Draw the acrobat for the left end of a seesaw in a circus automaton. Buyers see it from the front, in outline, so the pose has to read as balancing.

Datum: the top of the seat, at its centre. The figure stands in the plane of the 3 mm beam, 98 mm from the pivot. The seat is 3 mm thick, with a slot that grips a tab 8 × 3 mm: it is cut 0.1 mm shorter and 0.05 mm narrower than the tab. Below it the beam has a pocket 8 mm wide that ends 9.5 mm under the datum.

The seat tilts 12° each way, once every two seconds. To stay inside the shelf space, keep the figure under 120 mm high, 50 mm outward and 80 mm toward the pivot. Keep it to a few grams, since a finger turns the whole works.

It is pushed in by hand, without glue. 5,000 a year.

Only the outline is seen, so a flat figure of 3 mm laser-cut plywood is enough, and at an estimated 3.2 g in basswood ply it is light. It stands 104 mm high with arms spread. One hand reaches 33.5 mm outward and the other 60 mm toward the pivot, like someone keeping their balance on a moving board.

The outline is made of smooth runs that meet at sharp corners, which give the chin, hands and shoes their shape. The arms are about 3.5 to 6 mm wide up to the hands. They are the delicate part, so the builder should push on the body instead.

A tab 8 mm wide and 8 mm long goes through the seat into the beam's pocket. It ends 1.5 mm above the pocket's floor, so the soles always come down on the seat. The shoes spread over 20 mm, but they don't keep the figure upright alone. Its centre of mass lies about 10 mm toward the pivot and 54 mm up, so when the seat tilts 12° that way the weight falls at 10 + 54 × tan 12° = 21 mm, past the end of the soles at 16 mm. The tab's grip in the seat holds the figure then, against a tipping moment of less than 0.2 N mm.

CAD program (build123d, mm):

```python
"""Left acrobat."""

from build123d import *

PLY = 3
FOOT_TAB_W = 8
FOOT_TAB_L = 8
LEFT_ACROBAT = [
    [(-5, 0), (-4, 4), (-1.5, 7.5), (-1, 11)], [(0.5, 13.5), (1.5, 20.5), (3, 25.5), (7, 31.5)],
    [(0, 35.5), (-8, 39.5), (-12, 43.5), (-12.5, 49.5), (-10, 55), (-5.5, 59.5)], [(-1.5, 64), (1.5, 69.5), (3.5, 75)],
    [(-2, 75), (-6.5, 75.5), (-11, 74.5), (-16, 75), (-21, 75.5), (-25, 74.5), (-29, 75)], [(-28, 77)], [(-33.5, 77.5)],
    [(-32.5, 79.5), (-28, 80), (-21, 79), (-15, 79.5), (-8, 80.5), (-3, 80), (4, 82), (10, 83), (14, 83.5)],
    [(16, 85.5), (17, 87.5)], [(14.5, 91), (14, 94.5), (15.5, 97.5)],
    [(14, 99), (15.5, 102), (19, 103.5), (22, 104), (23.5, 102)], [(27, 102.5), (30.5, 101), (32.5, 99.5), (31.5, 97.5)],
    [(31.5, 94.5), (33.5, 91.5)], [(31.5, 90)], [(31.5, 88.5), (30, 87.5)], [(30, 86), (28, 84.5), (24.5, 84.5)], [(23, 82.5)],
    [(27.5, 80.5), (31, 78.5), (37, 76.5), (42, 76), (49, 73.5), (55, 73.5), (59, 73), (60, 71)], [(54.5, 71)], [(55, 69)],
    [(51.5, 69), (48, 70), (41, 70.5), (35, 72), (28, 72.5), (23, 74)],
    [(22, 70), (18, 65.5), (12.5, 60), (9, 55.5), (6.5, 51.5)],
    [(13, 45), (19.5, 39), (21.5, 35.5), (20, 32), (16, 23.5), (10, 12.5)], [(14, 9), (18.5, 7), (18.5, 4.5)],
    [(20, 3), (19, 1.5), (16, 0)],
]


def patch(left, right, bottom, top, radius=0, mode=Mode.ADD):
    with Locations(((left + right) / 2, (bottom + top) / 2)):
        if radius:
            RectangleRounded(right - left, top - bottom, radius, mode=mode)
        else:
            Rectangle(right - left, top - bottom, mode=mode)


runs = LEFT_ACROBAT

with BuildPart() as figure:
    with BuildSketch():
        with BuildLine():
            last = Spline(*runs[0]) @ 1
            for run in [*runs[1:], runs[0][:1]]:
                last = (Spline if len(run) > 1 else Line)(last, *run) @ 1
        make_face()
        patch(-FOOT_TAB_W / 2, FOOT_TAB_W / 2, -FOOT_TAB_L, 0)
    extrude(amount=PLY)

result = figure.part
```
